Each extruder's gearbox has a hollow output shaft that is open at the back, so that the extruder screw can be pushed out for cleaning. While it runs, at up to 118 rpm, nobody may reach the shaft. Design the cover.

It sits on the gearbox's rear bearing cover, whose flat face is our datum. The opening there is 60 mm wide, and the shaft's end lies 30 mm inside the face. Two M8 threads, 18 mm deep, stand 82.5 mm above and below the axis. The bearing cover's own screw heads begin 103 mm from the axis and stand 8 mm high.

Behind the gearbox runs a railing tube, at the closest 133 mm from the face when cold. The gearbox slides up to 6.5 mm toward it as the barrel heats. The space inside should be vented. The hall is dusty, and the cover comes off whenever a screw is pulled. We need 160 a year.

A round cup with a flange covers the opening in one piece, without a seam. At 160 a year spinning suits it, since it needs only a simple former where deep drawing would need a die set. DC01 sheet, 3 mm thick, forms well; yellow paint marks it as a guard.

The cup is 130 mm across and 100 mm deep. With the gearbox hot, 126.5 mm remain to the railing, so it clears by 26.5 mm. The cover needs that room to come off: the railing bars the way straight back, and the flange must lift over the 8 mm screw heads before it can slide aside. A cup 125 mm deep would leave only 8 mm cold and 1.5 mm hot, and a screw is pulled while the barrel is hot. Seven 12 mm holes in the floor vent it. The shaft's end is 130 mm behind them, far beyond the reach of a finger.

The flange is 190 mm across. Outside the 8 mm bend it is flat from 73 mm radius, which seats the M8 heads at 82.5 mm, and its rim stays 8 mm clear of the bearing cover's screws. Only two bolts hold it, as it carries no load and is removed for every screw change.

CAD program (OpenSCAD, mm):

```openscad
// Screw cap. z = 0 is the outside of the cup's floor, and the flange seats on the bearing cover's face at z = long; y is vertical.

$fn = 180;

flange = 190;
cup = 130;
long = 100;    // leaves room before the railing to lift the flange over 8 mm screw heads
t = 3;     // sheet
bend = 8;  // inside radius

bolt_circle = 165;
bolts = 2;
bolt_start = 90;
bolt_hole = 9;  // clears M8

vent = 12;
vent_circle = 76;
vents = 6;

eps = 0.01;

function arc(centre, r, start, end, steps = 24) =
    [for (k = [0 : steps])
        let (a = start + (end - start) * k / steps)
        centre + r * [cos(a), sin(a)]];

module around(d, n, start = 0) {
    for (k = [0 : n - 1])
        rotate([0, 0, start + 360 * k / n])
            translate([d / 2, 0, 0])
                children();
}

module bore(d, start, end) {
    translate([0, 0, start - eps])
        cylinder(d = d, h = end - start + 2 * eps);
}

// Half section of the bent sheet, from the central vent to the flange's rim.
module sheet_section() {
    low = [cup / 2 - t - bend, t + bend];
    high = [cup / 2 + bend, long - t - bend];
    polygon(concat(
        [[vent / 2, 0]],
        arc(low, bend + t, -90, 0),
        arc(high, bend, 180, 90),
        [[flange / 2, long - t], [flange / 2, long]],
        arc(high, bend + t, 90, 180),
        arc(low, bend, 0, -90),
        [[vent / 2, t]]
    ));
}

difference() {
    rotate_extrude()
        sheet_section();
    around(bolt_circle, bolts, bolt_start)
        bore(bolt_hole, long - t, long);
    around(vent_circle, vents)
        bore(vent, 0, t);
}
```
